The forearm of a palletizer ends in an upright tube, 219 mm outside with an 8 mm wall, whose open lower end gives access to the screws that hold the forearm on. This part closes that end against dust; it is fastened to three M4 threads in the tube's wall, evenly spaced on a 211 mm circle, and comes off for service from below. It bears nothing but its own weight, and 60 are needed a year.

A flat disc is all this needs. I cut it from 2 mm S235 by laser and coat it; at 0.6 kg three M4 screws hold it easily, and one fitter can support it with a hand while the screws go in.

The disc is 222 mm across, 1.5 mm proud of the tube all round. That hides the sawn edge and small errors in the hole circle.

The three holes are 4.5 mm, clearance for M4, on the 211 mm circle. They leave 3.2 mm of sheet to the rim. There is no gasket: the cover lies flat on the tube's 8 mm wide end and faces down, so dust doesn't settle on the joint.

CAD program (build123d, mm):

```python
"""Hub cover."""

import math
from types import SimpleNamespace as Sizes
from build123d import *

CLEAR = {4: 4.5, 5: 5.5, 6: 6.6, 8: 9, 10: 11, 12: 13.5, 16: 17.5}  # ISO 273, medium
FORE = Sizes(width=120, t=5, hub=219, wall=8, hub_z=1534, plate=20, faced=2, root=(1539, 1639), tip=(1700, 1748), gland_y=(-330, -1150), cover=2, floor=10)
CENTRE = [(0, 0)]


def disc(d, z0, z1, at=CENTRE, plane=Plane.XY, mode=Mode.ADD):
    with BuildSketch(plane.offset(z0)) as section:
        with Locations(*at):
            Circle(d / 2)
    extrude(section.sketch, z1 - z0, dir=plane.z_dir, mode=mode)


def bore(d, z0, z1, at=CENTRE, plane=Plane.XY):
    disc(d, z0, z1, at, plane, Mode.SUBTRACT)


def polar(r, angle):
    return r * math.cos(math.radians(angle)), r * math.sin(math.radians(angle))


def circle_of(d, count, start=0):
    return [polar(d / 2, start + 360 * k / count) for k in range(count)]


HUB_COVER_SCREWS = circle_of(FORE.hub - FORE.wall, 3, 90)

with BuildPart() as part:
    disc(FORE.hub + 3, 0, FORE.cover)
    bore(CLEAR[4], 0, FORE.cover, HUB_COVER_SCREWS)

result = part.part
```
